The side box on a welding robot's elbow, where a 24 mm cable harness fans out into single leads, needs a removable lid that also anchors the harness. The box's rim is 90 mm wide and 97 mm high, with four M4 threads on a rectangle of 74 × 80 mm and a rubber gasket squeezed to 1.25 mm; the harness arrives square to the lid on its upright centreline, 28 mm above the lower screws, in a conduit gland with a 10 mm long M32 × 1.5 thread. A snagged loop may pull 200 N sideways, 30 mm outside the lid. Grinding dust and spatter must stay out, and the lid rides on the moving arm. Build 400 a year.

The gland needs either a lock nut inside, among the leads, or a thread in the lid itself. A lid 6.35 mm thick gives the M32 × 1.5 thread just over four turns, so the nut can go.

At that thickness aluminium keeps the weight on the arm down. 6061-T6 plate is laser-cut, then drilled and tapped on the mill, tumbled and powder-coated.

The outline, 88 × 94 mm with 7 mm corners, stays 0.6 to 1.6 mm inside the rim, so that no edge stands out to catch a cable. A plate this stiff presses the gasket evenly with only four screws.

The sideways pull acts 30 + 6.35 + 1.25 = 37.6 mm from the rim, and makes 200 × 0.0376 = 7.5 N m. Shared across the 74 mm between the screws, that adds about 100 N to a pair of them. The gland's hole stays 19 mm from the lid's lower edge, and its hexagon clears the screw heads.

The part in CadQuery (millimetres):

```python
"""Junction lid. Its inner face lies on z = 0, and y points up the box. The origin is off the lid: the upright centreline is x = 160, and the lower screws are at y = -59."""

import cadquery as cq

CLEAR = {4: 4.5}


def corners(u0, v0, u1, v1):
    return [(u0, v0), (u1, v0), (u1, v1), (u0, v1)]


GLAND_Z = -31

LID_T = 6.35
LID_PLAN = corners(116, -66, 204, 28)
LID_SCREWS = corners(123, -59, 197, 21)
LID_GLAND = 32  # thread's outer diameter

result = (
    cq.Workplane("XY")
    .polyline(LID_PLAN)
    .close()
    .extrude(LID_T)
    .edges("|Z")
    .fillet(7)
    .faces(">Z")
    .workplane(origin=(0, 0, 0))
    .pushPoints([(160, GLAND_Z)])
    .hole(LID_GLAND)
    .faces(">Z")
    .workplane(origin=(0, 0, 0))
    .pushPoints(LID_SCREWS)
    .hole(CLEAR[4])
)
```
